Hold an inductive switch beside a slotted rail, so that it sees a carriage pass near the end of its travel.

- Rail: 44 mm wide, with a slot along the middle of its top face. It takes M6 slot nuts, each 22 mm long.
- Target: the top edge of the carriage's side wall, 35 mm to one side of the slot's centre and 17 mm below the rail's top face.
- Switch: M8 x 1 thread, 26 mm long, held by two nuts 13 mm across flats. Its face should sit 2 mm from the target.
- The carriage must pass without touching anything. The switch's place along the rail must be adjustable.
- Load: the switch's 14 g and a tug on its cable.
- Wet paint mist and salt air; 24 a year.

A flat plate on the rail's top face reaches the target line, so no bend is needed. It is laser-cut from 3 mm 5052-H32, plenty for a 14 g switch.

Two M6 screws keep the plate from turning. They stand 26 mm apart because the slot nuts are 22 mm long and must lie in line, with 4 mm between them. Loosening them lets the bracket slide along the rail.

The 8.4 mm switch hole lies 35 mm from the slot's centre, directly over the carriage's wall. The switch hangs through it, and its two nuts set the 2 mm gap. The plate itself stays 17 mm above the carriage.

From 44 mm wide at the screws it tapers to 26 mm at the switch and 18 mm at its tip.

CAD program (CadQuery, mm):

```python
"""Switch bracket."""

import cadquery as cq

CLEAR = {3: 3.4, 4: 4.5, 5: 5.5, 6: 6.6, 8: 9, 10: 11, 12: 13.5, 16: 17.5}  # ISO 273 medium
SWITCH_U = -35
BRACKET_T, BRACKET_SCREW = 3, 13

half, tip = BRACKET_SCREW + 9, SWITCH_U - 10
bracket = (
    cq.Workplane("XY")
    .polyline([(10, -half), (10, half), (-12, half), (tip, 9), (tip, -9), (-12, -half)])
    .close()
    .extrude(BRACKET_T)
    .edges("|Z")
    .fillet(5)
    .faces(">Z")
    .workplane(origin=(0, 0, 0))
    .pushPoints([(0, -BRACKET_SCREW), (0, BRACKET_SCREW)])
    .hole(CLEAR[6])
    .pushPoints([(SWITCH_U, 0)])
    .hole(8.4)
)

result = bracket
```
